This part closes the top of a servo's gear room, holds the upper ends of its shafts and hangs it in a frame, outdoors in splashes; 10,000 are needed a year. From the middle of its joint face, z up, it meets a 40.5 x 20 mm body, corners R2, with a lip of 8.88 mm radius, 1.2 high, round centres at x = ±10.25, a 0.5 mm O-ring, and M2 x 16 screws with low heads, 3.5 mm across and 1.3 high, at (±18, ±7.75) that reach 5 mm into the body; the frame's 4.5 mm dampers stand on 48.5 x 10 at z = 2.5. At x = 10.25 turn a 17.56 mm gear up to z = 5.8 and a 6 mm shaft with a 13 x 3.5 mm bearing (390 N, top at 12.3) under a 6 x 1 mm O-ring, while 3.52 mm bushes, 2.6 long, at x = -0.95 (320 N) and -10.55 need their 0.3 mm flanges' lower faces at z = 8.65.

The bearing and bushes need accurate, stiff seats in a light part, so it is milled from 6061-T6 in two set-ups and anodised. Their seats are cut in one set-up, which keeps the three axes true to each other.

The gear room has a radius of 8.9 mm. That clears the gear by 0.12 mm and leaves a 1.1 mm wall at the sides. Its ceiling is at 8.95, so the 0.3 mm flanges end at 8.65. The bush seats go up to 12.05, just past the 12 mm shoulder, so a 1 mm raised panel covers them. The O-ring's gland ends at 13.55 and needs the further 1.3 mm of the round boss.

The bearing seat is 12.99 mm for a light press, with a relief above it that keeps the inner ring free. The gland is 7.6 mm across and squeezes the O-ring by about a fifth. A rebate 0.4 deep does the same for the joint's O-ring. The lugs are 2.3 mm thick, and their holes are open at the ends.

The model, in CadQuery:

```python
"""Upper case. Origin in the middle of the joint face, z up."""

import math
import cadquery as cq

CASE_L, CASE_W, CASE_R = 40.5, 20, 2
COVER_H, BODY_H, UPPER_H = 4.7, 21.8, 12
SEAM_Z = COVER_H + BODY_H
OUTPUT_X = CASE_L / 2 - CASE_W / 2
PANEL_W, PANEL_H, PANEL_END_X, PANEL_R = 16, 1, -15.5, 3
BOSS_D, BOSS_H, SHAFT_HOLE_D = 12, 1.3, 6.2
TOP_H = UPPER_H + PANEL_H + BOSS_H
TOP_CHAMFER, EDGE_BREAK = 0.35, 0.2
LUG_SPAN, LUG_Z, LUG_T, LUG_ROOT_L = 54.5, 2.5, 2.3, 43.2
MOUNT_PITCH, MOUNT_D, MOUNT_SLOT_W = (48.5, 10), 4.5, 3.3  # standard servo mounting, for rubber dampers
SCREW_PITCH = (36, 15.5)
SCREW_CLEAR_D = 2.2
HEAD_SEAT_D = 3.8
TOP_SEAT_DEPTH = 1
ROOM_R = 8.9
REBATE_R = 9.5
REBATE_H = 0.4
DECK_Z = 20.1
LEAD_IN, SMALL_LEAD_IN = 0.3, 0.15
BACKLASH = 0.05


class Gear:
    def __init__(self, module, teeth, shift, width, topping=0, backlash=BACKLASH):
        self.module, self.teeth, self.shift = module, teeth, shift
        self.width, self.topping, self.backlash = width, topping, backlash


FIRST_PINION, HAT_WHEEL = Gear(0.3, 13, 0.6, 2.7, 0.15), Gear(0.3, 51, -0.6, 1.2)
THIRD_PINION, OUTPUT_WHEEL = Gear(0.4, 13, 0.55, 7.3, 0.15), Gear(0.4, 43, -0.55, 4.4)
END_PLAY = 0.05
SHIM_T = 0.1
BUSH_D = 3.5
BUSH_FLANGE_T = 0.3
BUSH_SEAT_DEPTH = 3.1
OUTPUT_Z = 26.3
JOURNAL_Z = 8.9
BEARING_D = 13
BEARING_W = 3.5
BEARING_SEAT_D = BEARING_D - 0.01
RELIEF_D = 11
RELIEF_H = 0.15
GLAND_D = 7.6
GLAND_H = 1.1


def centres(pinion, wheel):
    return pinion.module * (pinion.teeth + wheel.teeth) / 2


CENTRE_X = OUTPUT_X - centres(THIRD_PINION, OUTPUT_WHEEL)
FAR_X = CENTRE_X - centres(FIRST_PINION, HAT_WHEEL)
BEARING_SEAT_Z = OUTPUT_Z + JOURNAL_Z + BEARING_W + 2 * END_PLAY - SEAM_Z
FIRST_Z = COVER_H + DECK_Z + SHIM_T + END_PLAY
THIRD_Z = FIRST_Z + FIRST_PINION.width + SHIM_T + END_PLAY
CEILING_Z = THIRD_Z + THIRD_PINION.width + END_PLAY + BUSH_FLANGE_T - SEAM_Z
CORNERS = [(i * SCREW_PITCH[0] / 2, j * SCREW_PITCH[1] / 2) for i in (-1, 1) for j in (-1, 1)]
MOUNTS = [(i * MOUNT_PITCH[0] / 2, j * MOUNT_PITCH[1] / 2) for i in (-1, 1) for j in (-1, 1)]


def oval(radius, height):
    return cq.Workplane("XY").slot2D(2 * OUTPUT_X + 2 * radius, 2 * radius).extrude(height)


def bore(x, profile):
    """Solid turned about the upright axis through (x, 0) from (radius, z) points."""
    return cq.Workplane("XZ", origin=(x, 0, 0)).polyline(profile).close().revolve(360, (0, 0, 0), (0, 1, 0))


lugs = (
    cq.Workplane("XY", origin=(0, 0, LUG_Z))
    .rect(LUG_SPAN, CASE_W)
    .extrude(LUG_T)
    .edges("|Z")
    .fillet(CASE_R)
    .pushPoints(MOUNTS)
    .circle(MOUNT_D / 2)
    .cutBlind(LUG_T)
    .pushPoints([(math.copysign(LUG_SPAN / 2, x), y) for x, y in MOUNTS])
    .rect(LUG_SPAN - MOUNT_PITCH[0], MOUNT_SLOT_W)
    .cutBlind(LUG_T)
    .faces("<Z or >Z")
    .edges()
    .chamfer(EDGE_BREAK)
)
lug_root = cq.Workplane("XY", origin=(0, 0, LUG_Z)).box(LUG_ROOT_L, CASE_W, LUG_T, centered=(True, True, False))

body = (
    cq.Workplane("XY")
    .rect(CASE_L, CASE_W)
    .extrude(UPPER_H)
    .edges("|Z")
    .fillet(CASE_R)
    .faces(">Z")
    .edges()
    .chamfer(TOP_CHAMFER)
)
panel = (
    cq.Workplane("XY", origin=(0, 0, UPPER_H))
    .moveTo(PANEL_END_X, -PANEL_W / 2)
    .lineTo(OUTPUT_X, -PANEL_W / 2)
    .threePointArc((OUTPUT_X + PANEL_W / 2, 0), (OUTPUT_X, PANEL_W / 2))
    .lineTo(PANEL_END_X, PANEL_W / 2)
    .close()
    .extrude(PANEL_H)
    .edges("|Z and <X")
    .fillet(PANEL_R)
    .faces(">Z")
    .edges()
    .chamfer(TOP_CHAMFER)
)
boss = (
    cq.Workplane("XY", origin=(OUTPUT_X, 0, UPPER_H + PANEL_H))
    .circle(BOSS_D / 2)
    .extrude(BOSS_H)
    .faces(">Z")
    .edges()
    .chamfer(TOP_CHAMFER)
)
case = lugs.union(lug_root).union(body).union(panel).union(boss)

# gear room, and the rebate for the seal round its mouth
case = case.cut(oval(ROOM_R, CEILING_Z)).cut(oval(REBATE_R, REBATE_H))
# bearing seat, relief for its inner ring, gland of the shaft seal
RELIEF_Z = BEARING_SEAT_Z + RELIEF_H
case = case.cut(
    bore(
        OUTPUT_X,
        [
            (0, CEILING_Z),
            (BEARING_SEAT_D / 2 + LEAD_IN, CEILING_Z),
            (BEARING_SEAT_D / 2, CEILING_Z + LEAD_IN),
            (BEARING_SEAT_D / 2, BEARING_SEAT_Z),
            (RELIEF_D / 2, BEARING_SEAT_Z),
            (RELIEF_D / 2, RELIEF_Z),
            (GLAND_D / 2 + SMALL_LEAD_IN, RELIEF_Z),
            (GLAND_D / 2, RELIEF_Z + SMALL_LEAD_IN),
            (GLAND_D / 2, RELIEF_Z + GLAND_H),
            (SHAFT_HOLE_D / 2, RELIEF_Z + GLAND_H),
            (SHAFT_HOLE_D / 2, TOP_H),
            (0, TOP_H),
        ],
    )
)
# seats of the pin bushes
for x in (CENTRE_X, FAR_X):
    case = case.cut(
        bore(
            x,
            [
                (0, CEILING_Z),
                (BUSH_D / 2 + LEAD_IN, CEILING_Z),
                (BUSH_D / 2, CEILING_Z + LEAD_IN),
                (BUSH_D / 2, CEILING_Z + BUSH_SEAT_DEPTH),
                (0, CEILING_Z + BUSH_SEAT_DEPTH),
            ],
        )
    )
case = (
    case.copyWorkplane(cq.Workplane("XY", origin=(0, 0, TOP_H)))
    .pushPoints(CORNERS)
    .cboreHole(SCREW_CLEAR_D, HEAD_SEAT_D, TOP_H - UPPER_H + TOP_SEAT_DEPTH)
)

result = case
```
